Holds a second spray needle upright in a mass spectrometer's source and keeps its 4 kV away from earthed metal. Heights in mm from the top of the source housing, on the needle's axis.

- Housing: earthed, with a 12 mm hole through a wall 21 thick and an open cavity below.
- Needle: silica, 0.36 across, tip at −69. It must be guarded from knocks to within 15 of the tip.
- Union: live steel, 8 across and 22.5 long, centred at +17. A plastic fitting 7 across stands 10 out of each end.
- Contact: an M3 pin, 8 long, comes from the left at +22 and presses on the union's side.
- Cover box: ceiling at +39, nearest wall 11 from the axis. It may press on the holder.
- Solvents: water, methanol, acetonitrile.
- Make 150 a year.

PEEK insulates, resists the solvents and turns cleanly, so one turned piece does both the holding and the insulating.

The upper body is 20 mm across, 1 mm clear of the box, and 39 mm high, so the box's ceiling holds it down without screws. The union drops into an 8.1 mm bore and rests on a ledge at +5.75. Below the ledge the bore is 7.2 mm, which clears the lower fitting.

The contact pin runs in an M3 cross hole. It presses on the union, so it clamps it and feeds it at once. At that height it stands about 19 mm above the earthed housing.

An 11.9 mm spigot, 20 mm long, centres the holder in the wall. From there an 8 mm sleeve with a 4.5 mm bore reaches down to −57. It leaves only the last 12 mm of the needle bare, and it puts a long plastic surface between the union and the cavity.

The part in OpenSCAD (millimetres):

```openscad
// Reference holder.

$fn = 96;

BOX_Z = [79, 124];
CONTACT_Z = 101;
UNION_HALF = 11.25;
REFERENCE_Z = 96;
eps = 0.01;

step = REFERENCE_Z - UNION_HALF - BOX_Z[0];
top = BOX_Z[1] - BOX_Z[0] - 6;

// the box holds it down
difference() {
    rotate_extrude()
        polygon([
            [2.25, -57], [4, -57], [4, -22], [5.95, -20],
            [5.95, 0], [10, 0], [10, top], [4.05, top],
            [4.05, step], [3.6, step], [3.6, -6], [2.25, -6]
        ]);

    translate([-10 - eps, 0, CONTACT_Z - BOX_Z[0]])
        rotate([0, 90, 0])
            cylinder(d = 3, h = 8 + eps);
}
```
